Closes the battery bay in a toy car's floor. Datum: outer face of the floor, z inward; y across the car.

- Opening: 22 mm wide, y −33.4 to 31.5, in a floor 1.5 mm thick. At y 31.5 a slot 8.6 mm wide runs on to y 33.1 and is 3.6 mm high. Past it, the space above the floor is free to y 35.
- Screw: M2 × 8 with a Ø4 × 1.6 head and, under it, a waist Ø1.4 × 4.6. Its threaded insert is at y −29.5, z 7 to 11. Around it a shelf at z 3.2 limits the height.
- The cell, 21 g, lies at z 1.6 and must stay in when the car falls 0.5 m. Beside it the battery connector, 1.8 g, rests on the lid at z 1.5.
- Only a tool may open it, and the screw must stay on the lid.
- Nothing may stick out below the floor.

One screw is enough if the other end hooks in. An 8 mm wide tongue goes through the slot, and its tip, 7.4 mm wide, overlaps the floor beyond it by 1.4 mm; the lid is tilted in and then swung shut.

At the screw a cup rises to the shelf. It sinks the head 0.4 mm below the outer face and ends in a 1.2 mm lip with a 1.6 mm hole. The M2 thread is driven through that hole once. After that the 1.4 mm waist runs free in it, with 3.4 mm of travel. The thread sits 3 mm deep in the insert, so the screw comes clear and still stays on the lid.

The plate is 1.5 mm thick, as the connector rests on it at 1.5 mm and the cell begins at 1.6 mm. It is injection moulded in ABS and parts on its outer face, stepping up under the tongue. The tongue's root narrows inward, but its end face below the tip is formed by the outer mould half and would be undercut by 0.05 mm if it did the same. So that face leans 2° the other way, from y 32.65 at the outer face to y 32.7 at z 1.5.

The lid is held only at its ends, about 62 mm apart, so it can sag under the cell. The fall test has to show that the tongue stays in.

The part in build123d (millimetres):

```python
"""Battery lid, drawn at its place in the car: the floor's outer face is at z = 16.5."""

from build123d import *

WALL = 1.5
DRAFT, FINE_DRAFT = 1.0, 0.6
LEAD_IN = 0.4
HEAD_ROOM_D = 4.8
FLOOR_Z = 16.5
BAY_W = 22
BAY_Y = (-25, 31.5)
LID_END, LID_SCREW_Y, LID_CUP_TOP, LID_SEAT, TONGUE_W, TONGUE_L = -33.4, -29.5, 19.7, 1.2, 8, 1.5
LID_LIP_D = 1.6
CUT = Mode.SUBTRACT


def discs(d, *places):
    with BuildSketch() as sketch:
        with Locations(*places or [(0, 0)]):
            Circle(d / 2)
    return sketch.sketch


def slabs(length, width, *places, radius=0, turn=0):
    with BuildSketch() as sketch:
        with Locations(*places or [(0, 0)]):
            if radius:
                RectangleRounded(length, width, radius, rotation=turn)
            else:
                Rectangle(length, width, rotation=turn)
    return sketch.sketch


def patch(xs, ys, radius=0):
    return slabs(abs(xs[1] - xs[0]), abs(ys[1] - ys[0]), (sum(xs) / 2, sum(ys) / 2), radius=radius)


def rise(sketch, start, end, draft=DRAFT, mode=Mode.ADD):
    """Extrudes a plan from height start to end and drafts its sides, so that it narrows on the way."""
    root = Plane((0, 0, start), z_dir=(0, 0, end - start))
    solids = [Solid.extrude(face.moved(Pos(Z=start)), (0, 0, end - start)) for face in (sketch if isinstance(sketch, list) else sketch.faces())]
    add([s.draft([f for f in s.faces() if abs(f.normal_at().Z) < 0.5], root, draft) if draft else s for s in solids], mode=mode)


def bore(d, start, end, *places, lead=LEAD_IN):
    """A cored hole from its mouth at height start, with a lead-in."""
    way = 1 if end > start else -1
    rise(discs(d, *places), start, end, 0 if abs(end - start) < 8 else FINE_DRAFT, CUT)
    rise(discs(d + 2 * lead, *places), start, start + way * lead * 1.2, 45, CUT)


half, top = BAY_W / 2 - 0.2, FLOOR_Z + WALL
with BuildPart() as part:
    rise(patch((-half, half), (LID_END + 0.2, BAY_Y[1] - 0.2), 1), FLOOR_Z, top, 3)
    rise(patch((-TONGUE_W / 2, TONGUE_W / 2), (BAY_Y[1] - 1.1, BAY_Y[1] + WALL - 0.2)), FLOOR_Z, top + 1.2, 2)
    # The outer mould half forms the end face below the tip, so that face leans the other way
    rise(patch((-TONGUE_W / 2 - 1, TONGUE_W / 2 + 1), (BAY_Y[1] + WALL - 0.35, BAY_Y[1] + WALL + TONGUE_L)), FLOOR_Z, top, 2, CUT)
    rise(patch((-TONGUE_W / 2 + 0.3, TONGUE_W / 2 - 0.3), (BAY_Y[1], BAY_Y[1] + WALL + TONGUE_L), 0.8), top, top + 1.2, 10)
    rise(discs(HEAD_ROOM_D + 2.4, (0, LID_SCREW_Y)), top, LID_CUP_TOP, 3)
    rise(discs(HEAD_ROOM_D, (0, LID_SCREW_Y)), FLOOR_Z, LID_CUP_TOP - LID_SEAT, 3, CUT)
    bore(LID_LIP_D, LID_CUP_TOP - LID_SEAT, LID_CUP_TOP, (0, LID_SCREW_Y), lead=0.2)

result = part.part
```
